Lower half of a balance's housing, 210 x 340 mm in plan; 3,000 a year. Datum: bench z 0, middle of the plan, y rearward.

An aluminium bed, underside z 14, carries it on four flanged 6 x 3 mm bushes at (±76, -55) and (±76, 70); it must slide freely from 5 to 35 °C.

Through it pass 12 mm necks at (±64, -117), 7 mm feet at (±81, 113), 7.6 mm screw heads at (±39.5, 100) and (0, -44).

Upper shell: seam z 31 in front, 55 behind; 3.5 mm screws from below at (±76, 94, 75.5), (±76, -4, 75.5), (0, -147, 40).

Main board: (±51, -133), (±51, -75), z 24; its buzzer, at (-32, -123), sounds through the floor. Socket plate: (±63, 135), z 27, rear face y 152. Plugs at z 51: 5.5 mm barrel, x -69; upright 16 x 33 mm hood, x 69.

Lifted by the shell: 5.2 kg, 51 N.

The shell carries board, sockets and upper shell, yet must never strain the bed. I mould it in ABS, because posts, towers and openings then come in one piece, and 3,000 a year repay the tool.

The floor is 3 mm thick, as long as the bushes, so a plain one has no play over their flanges: moulded 0.1 mm too thick, it is clamped, cannot slide and strains the bed. I therefore sink the floor's underside 0.2 mm deep and 13 mm wide round each of the four bush holes. With 0.1 mm either way on the floor, that leaves the 11 mm flanges 0.1 to 0.3 mm of play. Each bush is 98 mm from the middle of the four. There ABS outgrows aluminium by 98 x 67e-6 x 30 = 0.2 mm, and 6.5 mm holes leave 0.25 mm all round. The holes for necks and feet are 1.5 and 1.2 mm wider than what passes, so these stay free too.

Five hollow towers take the screw heads up to 2.5 mm below the joint, so short screws reach the upper shell. A lip 2 mm high locates that shell along the seam.

The plug openings are notches in the rim with sides at 4 degrees. The mould's halves shut on each other there, and no slide is needed.

The part in CadQuery (millimetres):

```python
"""Lower shell."""

import math
import cadquery as cq

DRAFT, WALL, BLEND = 1, 3, 2
SHUT_OFF, RIB_ROOT = 4, 0.5  # the draft where a mould's halves shut on each other; the radius at the foot of a rib


def pairs(*points):
    return [(side * x, *rest) for x, *rest in points for side in (-1, 1)]


SEAM_OUTLINE = (-170, 170, 98, 99, (16, 6.5, 8), (36, 24))
PLINTH_OUTLINE = (-85, 157, 92, 90, (0, 2, 5), (5, 14))
TONGUE_OUTLINE = (-159, -70, 53, 72, (3, 0, 0), (6, 6))
SEAM = [(200, 52.5), (0, 54), (-200, 25)]  # side lines as (y, z)
STEP = [(175, 19.5), (100, 27), (0, 30.5), (-90, 26), (-175, 14)]
SHOULDER = [(175, 76.5), (100, 79.5), (0, 76.5), (-100, 65), (-135, 56.5), (-175, 43)]
LOWER_LEAN = (6, 7.5, 9)
BASE_Z = 11
LIP = 2
INSIDE_Z = BASE_Z + WALL
TOWERS = pairs((76, 94, 75.5), (76, -4, 75.5)) + [(0, -147, 40)]  # screws between the shells
WHEELS = pairs((64, -117))
REAR_FEET = pairs((81, 113))
FOOT_NECK = 7
LOCK_NECK = 12
SOCKET_X = 69
SOCKET_Z = 51
SOCKET_Y = 152
SOCKET_FOOT_Z = 27
SOCKET_TOP = 71
SOCKET_OPENINGS = [(-SOCKET_X, 19, 18), (SOCKET_X, 20, 36)]  # x, width at the seam, height; a D-sub hood is 16 x 33
POCKET_HALF = 12
POCKET_WALL = 2
SOCKET_SCREWS = pairs((63, 135))
PILOT_D = 1.8
MAIN_Y = -104
MAIN_Z = 24
MAIN_SCREWS = pairs((51, -29), (51, 29))
BUZZER_AT = (-32, -19)
MOUNTS = pairs((39.5, 100)) + [(0, -44)]
BED_SCREWS = pairs((76, -55), (76, 70))
LIMITER_D = 6
FLANGE_ROOM = 13  # width of the recess round each bush hole, for a flange of 11
FLANGE_PLAY = 0.2  # its depth: the floor is as long as the bushes, and must slide between flange and bed


def outline(sizes, front=0, side=None, rear=None):
    """A plan outline of four bowed sides with round corners, drawn in by so much at front, side and rear."""
    side, rear = (front if v is None else v for v in (side, rear))
    y0, y1, x0, x1, bows, radii = sizes
    a, b = (x0 - side, y0 + front + bows[0]), (x1 - side, y1 - rear - bows[2])
    corners = [(-a[0], a[1]), a, b, (-b[0], b[1])]
    plan = cq.Workplane("XY").moveTo(*corners[0])
    for q, bow in zip(corners[1:] + corners[:1], (*bows, bows[1])):
        plan = plan.sagittaArc(q, -bow) if bow else plan.lineTo(*q)
    face = cq.Face.makeFromWires(plan.wire().val())
    face = face.fillet2D(max(radii[0] - side, 0.8), sorted(face.Vertices(), key=lambda v: v.Y)[:2])
    face = face.fillet2D(max(radii[1] - side, 0.8), sorted(face.Vertices(), key=lambda v: v.Y)[-2:])
    return face.outerWire()


def side_line(points, rise=0):
    points = [cq.Vector(0, y, z + rise) for y, z in points]
    return cq.Edge.makeThreePointArc(*points) if len(points) == 3 else cq.Edge.makeSpline(points)


def height(points, y):
    return sum(z * math.prod((y - v) / (u - v) for v, _ in points if v != u) for u, z in points)


def between(low, high):
    """What lies between two side lines, across the whole width."""
    rim = cq.Wire.assembleEdges([
        low,
        cq.Edge.makeLine(low.endPoint(), high.endPoint()),
        high,
        cq.Edge.makeLine(high.startPoint(), low.startPoint()),
    ])
    face = cq.Face.makeFromWires(rim).moved(cq.Location(cq.Vector(-150, 0, 0)))
    return cq.Solid.extrudeLinear(face, cq.Vector(300, 0, 0))


def belt(far, lean, slab, inset=0):
    """The part of the slab inside the bellied wall that leans in from the seam to the side line far."""
    rings = []
    for t in (-0.25, 0.45, 1.15):
        def lifted(p):
            return cq.Vector(p.x, p.y, (1 - t) * height(SEAM, p.y) + t * height(far, p.y))

        sides = []
        for edge in outline(SEAM_OUTLINE, *(inset + v * (0.45 * t + 0.55 * t * t) for v in lean)):
            ways = [
                (lifted(edge.positionAt(k) + edge.tangentAt(k) * 0.01) - lifted(edge.positionAt(k))) * (25 * edge.Length())
                for k in (0, 1)
            ]
            points = [lifted(edge.positionAt(k / 4)) for k in range(5)]
            sides.append(cq.Edge.makeSpline(points, tangents=ways, parameters=[0.0, 1.0, 2.0, 3.0, 4.0], scale=False))
        rings.append(cq.Wire.assembleEdges(sides))
    wall = cq.Solid.makeLoft(rings).Shells()[0]
    return min(slab.split(wall).Solids(), key=lambda piece: piece.BoundingBox().xlen)


def block(x0, x1, y0, y1, z0, z1, angle=DRAFT):
    """A box that narrows from z0 to z1; a negative angle widens it."""
    d = 2 * abs(z1 - z0) * math.tan(math.radians(angle))
    w, h = abs(x1 - x0), abs(y1 - y0)
    return (
        cq.Workplane("XY", origin=((x0 + x1) / 2, (y0 + y1) / 2, z0))
        .rect(w, h)
        .workplane(offset=z1 - z0)
        .rect(w - d, h - d)
        .loft(ruled=True)
    )


def peg(at, d, z0, z1, angle=DRAFT):
    """A round boss or core pin that narrows from z0 to z1; a negative angle widens it."""
    h, foot, way = abs(z1 - z0), cq.Vector(*at, z0), cq.Vector(0, 0, z1 - z0)
    if angle:
        return cq.Solid.makeCone(d / 2, d / 2 - h * math.tan(math.radians(angle)), h, foot, way)
    return cq.Solid.makeCylinder(d / 2, h, foot, way)


def group(solids):
    """Several solids on one stack."""
    return cq.Workplane("XY").newObject(solids)


def tapered(sizes, z0, z1, inset0, inset1):
    return cq.Solid.makeLoft(
        [outline(sizes, inset).moved(cq.Location(cq.Vector(0, 0, z))) for z, inset in ((z0, inset0), (z1, inset1))], True
    )


def softened(solid, radius):
    """The solid with the rim of its lowest face rounded."""
    return cq.Workplane(obj=solid).faces("<Z").edges().fillet(radius).val()


def lower_body(wall=0):
    """The lower shell as a solid; with a wall, the room inside it."""
    floor = BASE_Z + wall
    plinth = [tapered(PLINTH_OUTLINE, floor, 36, wall + 1, wall), tapered(TONGUE_OUTLINE, floor, 31, wall + 0.8, wall)]
    slab = between(side_line(STEP, wall), side_line(SEAM, LIP + 1 if wall else 0))
    upper = cq.Workplane(obj=belt(STEP, LOWER_LEAN, slab, wall)).faces("%EXTRUSION").edges().fillet(wall / 2 or BLEND)
    wheels = [peg(at, 56 - 2 * wall, floor, 32, -2) for at in WHEELS]
    lower = group([softened(part, BLEND - wall / 3) for part in plinth + wheels])
    body = upper.union(lower)
    if not wall:
        edges = cq.Compound.makeCompound(upper.edges().vals() + lower.edges().vals())

        def is_joint(edge):
            """Whether the edge is one where the parts meet, above the floor."""
            return edge.BoundingBox().zmin > INSIDE_Z and all(
                edges.distance(cq.Vertex.makeVertex(*edge.positionAt(k).toTuple())) > 0.01 for k in (0.3, 0.5, 0.7)
            )

        body = body.edges().filter(is_joint).fillet(WALL / 2)  # under the step
    return body


def seam_band(low, high, inset, lean):
    return belt(SHOULDER, (lean,) * 3, between(side_line(SEAM, low), side_line(SEAM, high)), inset)


def socket_notches():
    """The rear openings, as notches in the rim of the shell. The mould shuts on their sides, so these lean"""
    mouth, flare = height(SEAM, SEAM_OUTLINE[1]) + 5, 5 * math.tan(math.radians(SHUT_OFF))
    return [
        block(x - w / 2 - flare, x + w / 2 + flare, SOCKET_Y - 2.5, 180, mouth, SOCKET_Z - h / 2, SHUT_OFF)
        .faces("<Z").edges("|Y").fillet(1.5).val()
        for x, w, h in SOCKET_OPENINGS
    ]


def socket_pockets(root, tip):
    """Walls that shut each rear opening off from the inside; the socket plate lies against them."""
    half, inner = POCKET_HALF + POCKET_WALL, POCKET_HALF - 0.4
    return [
        block(x - half, x + half, SOCKET_Y, 175, root, tip, 0.5)
        .cut(block(x - inner, x + inner, SOCKET_Y + POCKET_WALL + 0.4, 176, root, tip, -0.5))
        .val()
        for x, *_ in SOCKET_OPENINGS
    ]


def lower_recesses():
    """All that is sunk into the lower shell from below."""
    flanges = [peg(at, FLANGE_ROOM, BASE_Z - 1, BASE_Z + FLANGE_PLAY) for at in BED_SCREWS]
    return [peg((x, y), 8 + (z - BASE_Z) / 28, BASE_Z - 1, z - 2.5) for x, y, z in TOWERS] + flanges


posts = [(at, 2.4, SOCKET_FOOT_Z) for at in SOCKET_SCREWS] + [((x, y + MAIN_Y), PILOT_D, MAIN_Z) for x, y in MAIN_SCREWS]

shell = lower_body().union(group([seam_band(0, LIP, 1.7, 4)]))
shell = shell.cut(lower_body(WALL).cut(group(socket_pockets(BASE_Z, SOCKET_TOP))))

shell = shell.union(group([peg((x, y), 12.5 + (z - BASE_Z) / 28, INSIDE_Z - 1, z) for x, y, z in TOWERS]))
shell = (
    shell.edges()
    .filter(lambda edge: edge.IsClosed() and abs(edge.Center().z - INSIDE_Z) < 1e-3)  # the feet of the towers
    .fillet(RIB_ROOT)
)
shell = shell.union(group([peg(at, 2 * d + 2, INSIDE_Z - 1, z) for at, d, z in posts]))

shell = shell.cut(group(lower_recesses() + socket_notches()))
shell = shell.cut(group([peg((x, y), 3.9, z - 3, z, 0) for x, y, z in TOWERS]))
holes = ((BED_SCREWS, LIMITER_D + 0.5), (MOUNTS, 9.5), (WHEELS, LOCK_NECK + 1.5), (REAR_FEET, FOOT_NECK + 1.2))
shell = shell.cut(group([peg(at, d, BASE_Z, INSIDE_Z, 0) for places, d in holes for at in places]))
shell = shell.cut(  # sound holes
    cq.Workplane("XY", origin=(BUZZER_AT[0], BUZZER_AT[1] + MAIN_Y, BASE_Z))
    .rarray(4.5, 4.5, 2, 2)
    .circle(1.25)
    .extrude(WALL)
)
shell = shell.cut(group([peg(at, d, z, INSIDE_Z, 0.5) for at, d, z in posts]))

result = shell
```
